A robot's column turns ±186.5°, so its end stop needs a loose member that trails round the pedestal. Please design that member; 1,000 a year.

Heights are from the mounting face. It runs on a 360 journal, on a ledge at 330 that reaches out to 387 across. The reducer's turning nose, 363 to 390 across, is above it at 442. It travels 81.5° each way, then is caught between two buffers, 50 across, each pushing 60 kN at 226 from the axis. The moving one is at height 413, the fixed one at 357. For square contact, each struck face is parallel to the radial plane 22° from the middle of the struck part, and 45 short of it.

The moving dog sweeps outside radius 198 above 387, and cables start at radius 271. An oil plug 23 across, at height 421 on the pedestal opposite the struck part, must be reachable when the ring stands central. It runs greased.

The two buffers pass at different heights, so one block must be tall enough for both. The ring is therefore 111.4 mm high, which leaves 0.6 mm under the reducer's nose. That nose and the ledge keep it level.

I cast ring and block as one piece in ductile iron EN-GJS-700-2, in sand. Only the bore, the two end lands and a notch are machined. The bore is 360.6 mm, for 0.6 mm of play on the journal. The lands are 7.6 mm wide and stand 2 mm proud, so the rest can stay as cast.

The block's ends lean 22° each way, so both buffers meet them squarely but for 1.1° of draft. Squeezing a wedge also pushes it outwards, with 2 × 60 × sin 22° = 45 kN. Each side of the ring carries half, at most 20 MPa of direct tension, under the notch. Bending beside the block is far worse. A free ring would bend there with 45 × 0.188 / π = 2.7 kN m; the journal stops its sides from closing in, which leaves about 1.13 kN m. On a section of 107 × 14.7 mm that is about 290 MPa, and the 56 mm between the buffers' heights adds up to 55 MPa. Common EN-GJS-400-15 yields at 250 MPa, hence the grade with 420 MPa. Apart from the block it is at most 392 mm across, and 3 mm clear of the dog.

A notch 36 mm wide, open at the top and opposite the block, gives access to the oil plug.

The part in build123d (millimetres):

```python
"""Drag ring. z = 0 is its underside, on the ledge 330 above the mounting face; the block points to +x."""

import math
from collections import namedtuple
from build123d import *

Seat = namedtuple("Seat", "axis d top floor at cored keep lead", defaults=((0, 0), 0, 0, 0))  # cored: the cast opening; keep: a spigot left standing
Pocket = namedtuple("Pocket", "axis outline top floor cored", defaults=(0,))
Tapped = namedtuple("Tapped", "axis d top floor at through fine", defaults=(False, 0))  # fine: a pitch that is not the usual one
Keyway = namedtuple("Keyway", "w reach top floor")  # broached along z, on the +x side
Contour = namedtuple("Contour", "axis outline top floor tool blank", defaults=(0,))  # a slot within the outline, or all of a round blank outside it
Vee = namedtuple("Vee", "axis top floor ends")  # a groove of 90 degrees


def polar(r, angle, at=(0, 0)):
    return at[0] + r * math.cos(math.radians(angle)), at[1] + r * math.sin(math.radians(angle))


def oblong(u0, u1, v0, v1, r=0):
    return [(u0, v0, r), (u1, v0, r), (u1, v1, r), (u0, v1, r)]


def swung(points, angle, at=(0, 0)):
    """Points turned about the origin, then moved to `at`."""
    return [(*polar(p[1], angle + 90, polar(p[0], angle, at)), *p[2:]) for p in points]


def both_sides(half):
    """An outline from its half on the +v side."""
    return [*half, *((p[0], -p[1], *p[2:]) for p in half[::-1] if p[1])]


DRAFT = 1.5
PITCH = {3: 0.5, 4: 0.7, 5: 0.8, 6: 1, 8: 1.25, 10: 1.5, 12: 1.75, 16: 2, 18: 1.5, 20: 2.5, 24: 3}
CENTRE = [(0, 0)]


def pitch_of(cut):
    return cut.fine or PITCH[cut.d]


RV_NOSE = 50
A1_BUFFER_W, A1_BUFFER_L, A1_BUFFER_R = 50, 90, 226
Ends = namedtuple("Ends", "slant reach offset z")  # two slanted faces: each lies `reach` from the origin, and has its buffer `offset` along it


def between_ends(ends, inner, outer, stock=0):
    """The outline of a block on the +x side of the axis, whose ends are slanted faces."""
    return both_sides(swung([(r, ends.reach + stock, 6) for r in (outer, inner)], ends.slant))


A1_MOUNT = 492
DRAG_ENDS = Ends(22, -A1_BUFFER_L / 2, A1_BUFFER_R, 0)
JOURNAL_D, DRAG_LAND, DRAG_D, DRAG_Z, DRAG_PLAY, DRAG_STEP = 360, 376, 392, 330, 0.6, 2
DRAG_H = A1_MOUNT - RV_NOSE - DRAG_PLAY - DRAG_Z  # the reducer's nose keeps the ring down all round
DRAIN_SILL = 405
DRAG_CUTS = [
    *(Seat("Z", DRAG_LAND + 2, top, floor, cored=JOURNAL_D - 14) for top, floor in ((-3, 0), (DRAG_H + 3, DRAG_H))),
    *(Seat("Z", JOURNAL_D + DRAG_PLAY, top, DRAG_H / 2 + past, cored=JOURNAL_D - 14) for top, past in ((0, 0.5), (DRAG_H, -0.5))),
    Pocket("Z", oblong(-DRAG_D / 2 - 12, 14 - JOURNAL_D / 2, -18, 18, 11), DRAG_H, DRAIN_SILL - DRAG_Z),  # the way to the drain plug
]


def spot(axis, at, height):
    u, v = at[:2]
    return Vector({"X": (height, u, v), "Y": (u, height, v), "Z": (u, v, height)}[axis])


def level(axis, height):
    """The sketch plane square to an axis."""
    return {"X": Plane.YZ.offset(height), "Y": Plane.XZ.offset(-height), "Z": Plane.XY.offset(height)}[axis]


def bend_at(before, corner, after, r):
    """The arc that rounds a corner: its start, middle, end and centre, and the angle it turns to the left."""
    p, a, b = Vector(corner[:2]), Vector(before[:2]), Vector(after[:2])
    back, on = (a - p).normalized(), (b - p).normalized()
    half = math.acos(max(-1, min(1, back.dot(on)))) / 2
    turn = math.copysign(180 - 2 * math.degrees(half), on.cross(back).Z)
    if not r:
        return p, p, p, p, turn
    inward = (back + on).normalized()
    centre = p + inward * (r / math.sin(half))
    return p + back * (r / math.tan(half)), centre - inward * r, p + on * (r / math.tan(half)), centre, turn


def bends(outline):
    return [bend_at(outline[k - 1], p, outline[(k + 1) % len(outline)], p[2] if len(p) > 2 else 0) for k, p in enumerate(outline)]


def shape(outline):
    """A sketch face from corners (u, v) or (u, v, radius)."""
    arcs, edges = bends(outline), []
    for (start, middle, end, *_), following in zip(arcs, arcs[1:] + arcs[:1]):
        if (end - start).length > 1e-6:
            edges.append(Edge.make_three_point_arc(start, middle, end))
        if (following[0] - end).length > 1e-6:
            edges.append(Edge.make_line(end, following[0]))
    return Face(Wire(edges))


def slab(axis, outline, start, end, mode=Mode.ADD, draft=0, edge=0):
    """Extrudes an outline; it narrows by the draft towards its end, whose edges are rounded."""
    seat, sketch = level(axis, start), outline if isinstance(outline, Face) else shape(outline)
    with BuildPart(mode=Mode.PRIVATE) as feature:
        extrude(sketch if sketch.normal_at().Z > 0 else -sketch, amount=abs(end - start), taper=draft)
        if edge:
            fillet(max(feature.faces(), key=lambda face: abs(face.center().Z)).edges(), edge)
        if feature.part.center().Z * seat.z_dir.dot(spot(axis, (0, 0), end - start)) < 0:
            mirror(about=Plane.XY, mode=Mode.REPLACE)
    return add(seat * feature.part, mode=mode)


def spun(axis, outline, at=(0, 0), mode=Mode.ADD):
    """Revolves a closed outline of (diameter, height) or (diameter, height, radius)."""
    way, radial = spot(axis, (0, 0), 1), spot(axis, (-1, 0), 0)
    half_plane = Plane(spot(axis, at, 0), x_dir=radial, z_dir=radial.cross(way))
    return revolve(half_plane * shape([(p[0] / 2, *p[1:]) for p in outline]), Axis(spot(axis, at, 0), way), mode=mode)


def rods(axis, d, start, end, at=CENTRE, mode=Mode.ADD):
    """Extrudes a circle at each place."""
    circles = [level(axis, start) * Pos(*p) * Face(Wire.make_circle(d / 2)) for p in at]
    return extrude(circles, amount=abs(end - start), dir=spot(axis, (0, 0), end - start).normalized(), mode=mode)


def boss(axis, d, start, end, at=(0, 0), mode=Mode.ADD, edge=0, draft=DRAFT):
    """A cast round that narrows towards its end."""
    tip = d - 2 * abs(end - start) * math.tan(math.radians(draft))
    return spun(axis, [(0, start), (d, start), (tip, end, edge), (0, end)], at, mode)


def cutter(cut):
    """The room that one machined feature takes away."""
    way = math.copysign(1, cut.floor - cut.top)
    with BuildPart(mode=Mode.PRIVATE) as room:
        if isinstance(cut, Seat):
            mouth = [(cut.d + 2 * cut.lead, cut.top), (cut.d, cut.top + way * cut.lead)] if cut.lead else [(cut.d, cut.top)]
            spun(cut.axis, [(cut.keep, cut.top), *mouth, (cut.d, cut.floor), (cut.keep, cut.floor)], cut.at)
        elif isinstance(cut, Pocket):
            slab(cut.axis, cut.outline, cut.top, cut.floor)
        elif isinstance(cut, Contour):
            if cut.blank:
                rods(cut.axis, cut.blank, cut.top, cut.floor)
            slab(cut.axis, cut.outline, cut.top, cut.floor, Mode.SUBTRACT if cut.blank else Mode.ADD)
        elif isinstance(cut, Vee):
            depth, (start, end) = abs(cut.floor - cut.top), (spot(cut.axis, at, cut.top) for at in cut.ends)
            across = Plane(start, x_dir=spot(cut.axis, (0, 0), way), z_dir=end - start)
            extrude(across * shape([(0, -depth), (depth, 0), (0, depth)]), amount=(end - start).length, dir=across.z_dir)
            spun(cut.axis, [(0, cut.top), (2 * depth - 0.04, cut.top), (0, cut.floor - 0.02 * way)], cut.ends[1])
        elif isinstance(cut, Keyway):
            slab("Z", oblong(0, cut.reach, -cut.w / 2, cut.w / 2), cut.top, cut.floor)
        else:
            rods(cut.axis, cut.d, cut.top, cut.floor, cut.at)
            if isinstance(cut, Tapped) and not cut.through:
                rods(cut.axis, cut.d - pitch_of(cut), cut.floor, cut.floor + way * 2 * pitch_of(cut), cut.at)
    return room.part


def machine(cuts):
    add([cutter(cut) for cut in cuts], mode=Mode.SUBTRACT)


def drag_ring_casting():
    with BuildPart() as casting:
        boss("Z", DRAG_D, DRAG_STEP, DRAG_H - DRAG_STEP, draft=1.1)
        slab("Z", between_ends(DRAG_ENDS, 170, A1_BUFFER_R + A1_BUFFER_W / 2 + 2), DRAG_STEP, DRAG_H - DRAG_STEP, draft=1.1)
        fillet([edge for edge in casting.edges() if edge.bounding_box().size.Z > DRAG_H / 2 and 0 < edge.center().X < DRAG_D / 2], 4)
        for start, end in ((DRAG_STEP, -3), (DRAG_H - DRAG_STEP, DRAG_H + 3)):  # the lands on which it slides
            boss("Z", DRAG_LAND, start, end)
            boss("Z", JOURNAL_D - 9, DRAG_STEP, end, mode=Mode.SUBTRACT, draft=-1.1)
    return casting.part


outside = drag_ring_casting()
cores = []
cuts = DRAG_CUTS

with BuildPart() as work:
    add(outside)
    for core in cores:
        add(core, mode=Mode.SUBTRACT)
    machine(cuts)

result = work.part
```
